This ring seals a lunch box's lid to its base. It sits in a downward-facing groove in the lid: 7.2 mm deep, 5 wide at the mouth and 4.8 at the closed end, on a centre line of 104.1 x 179.6, corners R15.8.

Taking the groove's closed end as datum, the base's rim comes up to 3.8 below it when latched and 3.1 at the lid's hard stop. The rim is 1.5 wide with a rounded top, and its centre line runs 0.9 outside the groove's. It may sit 0.3 off centre, and a squeezed box can push it 0.8 inward.

Four latches supply the force, about 14 N each, so the whole ring may push back with no more than 55 N when latched. The ring touches food at up to 90 °C, goes through the dishwasher, and must come out by hand and stay in by itself. We need 200,000 a year.

55 N round a 546 mm rim is only 0.1 N/mm. A solid strip would push back about ten times as hard, so the ring has a solid back and a soft, slanting lip.

Food-grade silicone of 50 Shore A stands the heat and washing. It is compression moulded, with the parting away from the sealing face.

The back is 5.3 mm wide, 0.3 to 0.5 wider than the groove, and chamfered to start in it. The lip is 1.3 mm thick and slants down and outward, so no pocket faces the food. Free, the section is 5.3 mm high, so the latched rim bends the lip by 1.5 mm. Back and lip together are 2.2 + 1.3 = 3.5 mm, so at 3.8 the lip all but lies on the back, and a harder push meets solid rubber.

A tab 8 mm wide hangs 3.8 mm out of the groove, for the fingers.

CAD program (FreeCAD, mm):

```python
"""Gasket."""

import math

import FreeCAD as App
import Part
from FreeCAD import Vector

CLEAR = 0.3
LID_W = 124.5
LID_L = 200
LID_R = 26
GROOVE_INSET = 7.7
GROOVE_W = 5
GASKET_W, GASKET_H, BACK_H, GASKET_CHAMFER, GASKET_R = 5.3, 5.3, 2.2, 0.5, 0.3
SEAL_LIP = [(1.2, -BACK_H), (4.1, -4.5), (4.1, -GASKET_H), (3, -GASKET_H), (0, -3)]
PULL_W, PULL_T, PULL_H = 8, 1.2, 11  # the tab that pulls it out for washing


def outline(inset):
    """The lid's outline set in by inset."""
    x, y, r = LID_W / 2 - inset, LID_L / 2 - inset, LID_R - inset
    k = r * (1 - math.sqrt(0.5))  # from the sides to the middle of a corner arc
    edges = [
        Part.LineSegment(Vector(x, r - y, 0), Vector(x, y - r, 0)),
        Part.Arc(Vector(x, y - r, 0), Vector(x - k, y - k, 0), Vector(x - r, y, 0)),
        Part.LineSegment(Vector(x - r, y, 0), Vector(r - x, y, 0)),
        Part.Arc(Vector(r - x, y, 0), Vector(k - x, y - k, 0), Vector(-x, y - r, 0)),
        Part.LineSegment(Vector(-x, y - r, 0), Vector(-x, r - y, 0)),
        Part.Arc(Vector(-x, r - y, 0), Vector(k - x, k - y, 0), Vector(r - x, -y, 0)),
        Part.LineSegment(Vector(r - x, -y, 0), Vector(x - r, -y, 0)),
        Part.Arc(Vector(x - r, -y, 0), Vector(x - k, k - y, 0), Vector(x, r - y, 0)),
    ]
    return Part.Wire([edge.toShape() for edge in edges])


inside = GROOVE_INSET + (GROOVE_W + GASKET_W) / 2


def section_point(x, z):
    """A point of the gasket's section, at the start of the outline."""
    return Vector(LID_W / 2 - inside + x, LID_R - LID_L / 2, z)


# the rounded root of the seal lip
(root_x, root_y), (tip_x, tip_y) = SEAL_LIP[:2]
lip_angle = math.atan2(root_y - tip_y, tip_x - root_x)
setback = GASKET_R / math.tan(lip_angle / 2)
root_end = (
    root_x + setback * math.cos(lip_angle),
    root_y - setback * math.sin(lip_angle),
)
root_depth = GASKET_R / math.sin(lip_angle / 2) - GASKET_R
root_mid = (
    root_x + root_depth * math.cos(lip_angle / 2),
    root_y - root_depth * math.sin(lip_angle / 2),
)

back = [
    (0, -GASKET_CHAMFER),
    (GASKET_CHAMFER, 0),
    (GASKET_W - GASKET_CHAMFER, 0),
    (GASKET_W, -GASKET_CHAMFER),
    (GASKET_W, -BACK_H),
    (root_x + setback, root_y),
]
lip = [root_end] + SEAL_LIP[1:] + [back[0]]
root = Part.Arc(section_point(*back[-1]), section_point(*root_mid), section_point(*root_end))
section = Part.Wire(
    Part.makePolygon([section_point(*p) for p in back]).Edges
    + [root.toShape()]
    + Part.makePolygon([section_point(*p) for p in lip]).Edges
)
gasket = outline(inside).makePipeShell([section], True, False)

pull_x, pull_r = (PULL_W - PULL_T) / 2, PULL_T / 2
slot = Part.Wire([
    Part.LineSegment(Vector(-pull_x, -pull_r, 0), Vector(pull_x, -pull_r, 0)).toShape(),
    Part.Arc(
        Vector(pull_x, -pull_r, 0), Vector(PULL_W / 2, 0, 0), Vector(pull_x, pull_r, 0)
    ).toShape(),
    Part.LineSegment(Vector(pull_x, pull_r, 0), Vector(-pull_x, pull_r, 0)).toShape(),
    Part.Arc(
        Vector(-pull_x, pull_r, 0), Vector(-PULL_W / 2, 0, 0), Vector(-pull_x, -pull_r, 0)
    ).toShape(),
])
pull = Part.Face(slot).extrude(Vector(0, 0, BACK_H - PULL_H))
pull.translate(Vector(0, inside - LID_L / 2 - CLEAR - PULL_T / 2, -BACK_H))

result = gasket.fuse(pull).removeSplitter()
Part.show(result)
```
